One M4 screw secures a thin sheet cover over mains parts. The bracket that it screws into stands well behind the cover, and something has to fill the space round the screw.
- Cover: 1 mm steel sheet with a 4.5 mm hole. From its inner face to the bracket's face is 15 mm.
- Bracket: 1.5 mm sheet with a 5.4 mm hole on the same axis; its nut is pressed in from the far side.
- It takes the whole clamping force of a screw tightened by hand, and must not let the cover dish.
- It stays on the cover when that is taken off.
- The cover's upper fold passes 7.5 above the screw's axis.
- Dry indoor air, painted surroundings.
- 300 a year.

Without a spacer the screw would pull the 1 mm cover inward across a 15 mm gap. A short piece of S235 tube, 8 outside and 6 inside, takes the force instead. It is sawn to 15 and needs no other machining. Plain steel can be welded to the cover, so it can't get lost, and is powder-coated with it.

The diameters follow from the two holes. The bracket's hole is 5.4, so a ring from 6 to 8 lands wholly on sheet; a tube of 5 outside would slip into the hole. The bore leaves 1 mm round the M4 screw, which therefore finds its nut even if the tube is welded slightly off centre. At 8 outside it stays 3.5 clear of the cover's upper fold.

The part in CadQuery (millimetres):

```python
"""Panel spacer."""

import cadquery as cq

SHEET = 1
PANEL_DEEP = 16
TUBE_WALL = 1

d = 8
length = PANEL_DEEP - SHEET

result = cq.Workplane("XY").circle(d / 2).circle(d / 2 - TUBE_WALL).extrude(length)
```
